Insulation is needed between the copper coils and the steel slots of a 220 V motor's stator.
- Slots lie between teeth 30° apart. Each tooth is 11 mm wide. Along the tooth, the slot runs from 40 to 53 mm from the motor's axis; a short flat at 54.5 mm closes its back. Corner radii are 0.5 mm.
- The slot's mouth, toward the axis, is 3 mm wide between the tooth tips. A winding needle travels through it and must not touch the insulation.
- The stack of steel sheets is 43 mm long, with sharp stamped edges at both ends. Moulded insulators carry the wire over the teeth's ends, 3.5 mm above the steel.
- The part goes in endwise before winding. The coils then hold it.
- After winding, a separate insulating wedge, 0.25 mm thick, slides in endwise between the coils and the tooth tips and closes the mouth. Its edges lie 6.9 mm from the middle of each tooth, and it must lap this part on both sides.
- Class F heat, 155 °C.
- Copper space is short, so take as little of the slot as possible.
- 96,000 a year.

One folded sheet can cover both flanks, the back and the undersides of the tooth tips, with no joint where wire could reach steel. I use polyester film between aramid papers, rated for class F, cut flat and creased hot to the slot's shape.

It is 0.25 mm thick, so the two flanks together cost the copper only 0.5 mm. The creases have a radius of 0.3 mm inside and 0.55 mm outside. The slot's corners are 0.5 mm, so the liner lies flat on the walls and does not bind in the corners.

Two lips fold in under the tooth tips, 3.6 mm from each flank. They stop just short of the tips' edges, which leaves the 3 mm mouth open for the needle. The wedge later laps each lip by 2.2 mm and keeps the wire from the tips' bare edges.

The liner is 47 mm long and stands 2 mm out of the stack at each end. Together with the moulded insulators, that keeps the wire off the stamped edges, and it lengthens the path along the surface from copper to steel.

The part in FreeCAD (millimetres):

```python
"""Slot liner."""

import math
import FreeCAD as App
import Part
from FreeCAD import Vector

TEETH, LAYERS, SHEET = 12, 86, 0.5
STACK_L = LAYERS * SHEET
TOOTH_W = 11
SHOE = 40
YOKE = 53
SLOT_BACK = 54.5
SLOT_MOUTH = 3
LINER_T, LINER_R, LINER_PROUD, LINER_LIP = 0.25, 0.3, 2, 9.1
LINER_L = STACK_L + 2 * LINER_PROUD


def tan(degrees):
    return math.tan(math.radians(degrees))


def polar(radius, degrees):
    return radius * math.cos(math.radians(degrees)), radius * math.sin(math.radians(degrees))


HALF_PITCH = 180 / TEETH


def beside_tooth(along, across, side):
    """A point given along and across a tooth, in the frame of the slot next to it; side is 1 or -1."""
    c, s = polar(1, HALF_PITCH)
    return along * c + across * s, side * (across * c - along * s)


def slot_corners(inset=0):
    """A slot on the x axis, from one shoe's tip round to the other's."""
    tip = (SHOE + inset) * tan(HALF_PITCH) - SLOT_MOUTH / 2 / math.cos(math.radians(HALF_PITCH))
    flank = [(SHOE + inset, tip), (SHOE + inset, TOOTH_W / 2 + inset), (YOKE - inset, TOOTH_W / 2 + inset)]
    c, s = polar(1, HALF_PITCH)
    flank.append((YOKE - inset, (SLOT_BACK - inset - (YOKE - inset) * c) / s))
    return [*(beside_tooth(*p, 1) for p in flank), *(beside_tooth(*p, -1) for p in flank[::-1])]


def prism(corners):
    points = [Vector(x, y, 0) for x, y in corners]
    return Part.Face(Part.makePolygon(points + points[:1])).extrude(Vector(0, 0, LINER_L))


def slot_shape(inset, radius):
    corners = slot_corners(inset)
    slot = prism(corners)
    middles = [Vector(x, y, LINER_L / 2) for x, y in corners[1:-1]]
    edges = [e for e in slot.Edges if any(e.CenterOfMass.distanceToPoint(m) < 1e-3 for m in middles)]
    return slot.makeFillet(radius, edges)


liner = slot_shape(0, LINER_R + LINER_T).cut(slot_shape(LINER_T, LINER_R))
mouth = prism([beside_tooth(along, LINER_LIP, side) for along, side in ((SHOE - 2, 1), (SHOE + 2, 1), (SHOE + 2, -1), (SHOE - 2, -1))])
liner = liner.cut(mouth)

result = liner
Part.show(result)
```
